A tall cabinet door turns on three pivots. This part carries the middle one from the door jamb. The datum is the pivot axis: x towards the side of the cabinet, y to the rear, z up from the pivot's seat.

- Takes an M8 shoulder screw from above, thread 13 mm long, seated at z = 0. At least 15 mm is free below.
- Welds to the jamb, a 2 mm steel angle. Its front leg fills x −0.5 to 31.5, y 14 to 16; its side leg fills x 29.5 to 31.5, y 14 to 34.
- The shut door's skin has its inner face at y = −8.5. Its edge flange fills x 8.5 to 10 and ends at y = −2. A stiffener stands at x = −15.5; its foot, 2 mm thick, lies on the skin and reaches to x = −6.5.
- The door swings 107°, anticlockwise from above, and must touch nothing.
- Load: 100 N sideways, 15 mm above the seat. The lowest pivot carries the door's weight.
- Indoors, painted surroundings; 200 a year.

The pivot lies in front of the jamb and the weld behind it, so the part has to hook round the jamb's free edge. A flat profile does that in one piece: laser-cut 10 mm mild steel, tapped M8 through, tumbled, and powder coated with the frame.

The eye is 15 mm across. Skin and edge flange both pass 8.5 mm from the axis, so 1 mm stays free. The neck runs back from x = −9.5 to −2.5. At 107° the flange's tip has come round to x = −1, which leaves 1.5 mm. On the other side the stiffener stands 6 mm from the neck, and its foot clears the eye by 1.7 mm.

Behind the jamb the arm lies along the front leg and reaches the side leg, growing from 8 to 16 mm deep, so it can be welded to both. Its corner is cut off to clear the jamb's bend.

The neck, 7 × 10 mm, is the weak section. The side load, 12 mm in front of the neck's root, bends it with 100 × 12 / (10 × 7²/6) = 15 MPa and twists it with about 18 MPa, both low for this steel.

CAD program (build123d, mm):

```python
"""Hinge lug."""

from build123d import *

FRAME = 2
WIDTH = 800
HALF = WIDTH / 2
POST_FACE = 19
REBATE = 24
STOP_FLANGE = 15
DOOR_SIDE_GAP = 4.5
DOOR_DEPTH = 20
DOOR_WIDTH = WIDTH - 2 * (POST_FACE + DOOR_SIDE_GAP)
PIVOT_X, PIVOT_Y = (DOOR_WIDTH - DOOR_DEPTH) / 2, DOOR_DEPTH / 2
PIVOT_THREAD = (8, 13)
HINGE_EYE, HINGE_NECK, HINGE_ARM, HINGE_THICK = 15, (-9.5, -2.5), (8, 16), 10  # the neck's sides from the pivot; the arm's depth at both ends

(inner, outer), (near, far) = HINGE_NECK, HINGE_ARM
edge, wall, back = HALF - POST_FACE - STOP_FLANGE - PIVOT_X, HALF - 2 * FRAME - PIVOT_X, REBATE + FRAME - PIVOT_Y
with BuildPart() as part:
    with BuildSketch():
        Circle(HINGE_EYE / 2)
        Polygon((inner, 0), (outer, inner - outer), (outer, back - 2 * FRAME), (edge, back - FRAME), (edge, back), (wall - FRAME, back),
                (wall, back + FRAME), (wall, back + far), (edge, back + near), (inner, back + near), align=None)
    extrude(amount=-HINGE_THICK)
    Hole(PIVOT_THREAD[0] / 2)

result = part.part
```
